This part closes the top and the left side of a robot controller's cabinet, which rides through welding dust and spatter. The cabinet is 520 wide, 475 deep and 495 high outside. Left and right are as seen from behind it, looking toward the door. The right side, the door frame, and one bent sheet for back and floor are steel, 2 thick, joined to it for good and dust-tight. So is a 4 mm mounting plate, 30 forward of the back. The back's upper edge lies 491 above the cabinet's underside.

On the left side, measured from the cabinet's lower back corner, sit two bought fittings. A carrying handle has its two M5 threads 92 apart, centred 222 forward and 370 up. A socket for the teach pendant has two M4 threads 36 apart, centred 68 forward and 358 up, and its cable passes through the wall behind it. Both are screwed on from inside. We make 120 cabinets a year.

The top edge is where dust and spatter settle, so I don't want a seam there. Top and left side are therefore one sheet with a single bend, and the joints that remain are welded to the neighbouring sheets. One of these needs a change to the neighbour: at 491 the back ends 2 mm short of the top's underside, over its whole width of 516. A gap as wide as the sheet is thick can't be relied on to weld dust-tight. I have therefore asked the designer of the back and floor to make the back 2 mm higher, 493 in all, with its upper corner at the bend cut off 2 x 2 at 45 degrees to clear the inside radius. The back then meets the top's underside, and at that corner the weld has no more than 0.6 mm to fill. This sheet suits the higher back as it is, but no sheets are cut until the back's drawing has the change.

The material is 2 mm DC01, which bends to a 2 mm inside radius without cracking and matches the other sheets for welding. The blank is about 1,010 x 475 and is laser cut with all its holes, since none lies near the bend.

On the side there are two 5.5 mm holes, 92 apart, for the handle. For the pendant socket there are two of 4.5 mm, 36 apart, with a 20 mm hole between them for its cable; the socket's body covers that hole. The sheet has no flanges: the frame, floor and back stiffen its free edges once they are welded on.

The part in CadQuery (millimetres):

```python
"""Cabinet hood. x runs to the right, y forward to the door and z up. The cabinet's lower back corner, on the left, lies at (800, -110, 420)."""

import cadquery as cq

CLEARANCE = {4: 4.5, 5: 5.5}

CABINET_XS, CABINET_YS, CABINET_ZS, CABINET_T = (800, 1320), (-110, 365), (420, 915), 2
HANDLE_AT, HANDLE_SPAN, PENDANT_AT = (112, 790), 92, (-42, 778)
HANDLE_HOLES = [(HANDLE_AT[0] + s * HANDLE_SPAN / 2, HANDLE_AT[1]) for s in (-1, 1)]
PENDANT_HOLES = [(PENDANT_AT[0] + s * 18, PENDANT_AT[1]) for s in (-1, 1)]

(left, right), (back, front), (low, top), t = CABINET_XS, CABINET_YS, CABINET_ZS, CABINET_T
r = t  # inside radius of the bend

# bent sheet: the top and the left side
hood = (
    cq.Workplane("XZ", origin=(0, back, 0))
    .moveTo(right, top)
    .lineTo(left + r + t, top)
    .tangentArcPoint((left, top - r - t), relative=False)
    .lineTo(left, low)
    .lineTo(left + t, low)
    .lineTo(left + t, top - r - t)
    .tangentArcPoint((left + r + t, top - t), relative=False)
    .lineTo(right, top - t)
    .close()
    .extrude(-(front - back))
)

# openings in the left side
side = cq.Workplane("YZ", origin=(left, 0, 0))
hood = (
    hood.cut(side.pushPoints([PENDANT_AT]).circle(20 / 2).extrude(t))
    .cut(side.pushPoints(HANDLE_HOLES).circle(CLEARANCE[5] / 2).extrude(t))
    .cut(side.pushPoints(PENDANT_HOLES).circle(CLEARANCE[4] / 2).extrude(t))
)

result = hood
```
